When the lifting stage of a plastering robot is down, three roller sliders on the mast steady its centre rail; this part carries one slider on a 40 mm cross tube. Take the middle of the tube's face as datum. The tube has two M5 threads, 15 mm to each side. The slider is 40 mm wide, 86 mm long and 13 mm thick, with four M5 through holes at 27 × 30 mm, and its back must stand 15 mm off the tube, give or take 0.8 mm for weld error. Sideways the rail may be 1 mm off. It is 40 mm wide, and with the stage down it passes in front of the threads, 30 mm off the tube. The slider may sit anywhere along the rail close to the tube. It takes at most 350 N toward or away from the mast, amid mortar dust. 600 a year.

The welded mast won't put three sliders in line by itself, so the mount has to be adjustable in two directions. It is a piece of 50 × 14 mm 6061 bar, sawn to 110 mm and drilled in a jig.

At 14 mm thick it leaves 1 mm for a shim, which is chosen to bring the slider to the right distance. The two fixing holes are 7 mm for M5 screws, so the mount floats 1 mm each way. The lowered rail hides these screws: it leaves 11 mm in front of their button heads, and the short arm of a 3 mm key is 20 mm. So they are only nipped at first, and the stage is lowered until the slider has found the rail. Then the stage is raised and propped, and they are tightened.

The slider sits 52 mm along from the tube's middle. Its end is then 9 mm from the fixing screws, and their 15 mm washers stay clear, so they can be tightened with the slider in place. Four M5 threads go through the full 14 mm and hold it.

CAD program (FreeCAD, mm):

```python
"""Slider mount.

y = 0 is the middle of the tube, and the slider lies toward -y.
z = 0 is the mount's back, which the shim holds 1 off the tube's face.
"""

import FreeCAD as App
import Part
from FreeCAD import Vector

SIDES = (-1, 1)
MOUNT_T = 14
MOUNT_HOLES = (-15, 15)
MOUNT_HOLE = 7
SLIDER_DROP = 52
SLIDER_HOLES = [(a * 13.5, b * 15) for a in SIDES for b in SIDES]


def block(x0, x1, y0, y1, z0, z1):
    return Part.makeBox(x1 - x0, y1 - y0, z1 - z0, Vector(x0, y0, z0))


def drill(shape, d, depth, *places):
    return shape.cut([Part.makeCylinder(d / 2, depth, p - Vector(0, 0, depth)) for p in places])


mount = block(-25, 25, -95, 15, 0, MOUNT_T)
mount = drill(mount, MOUNT_HOLE, MOUNT_T, *[Vector(x, 0, MOUNT_T) for x in MOUNT_HOLES])  # it floats 1 each way; the lowered stage's rail sets it, and it is tightened with the stage raised
mount = drill(mount, 5, MOUNT_T, *[Vector(x, y - SLIDER_DROP, MOUNT_T) for x, y in SLIDER_HOLES])

result = mount
Part.show(result)
```
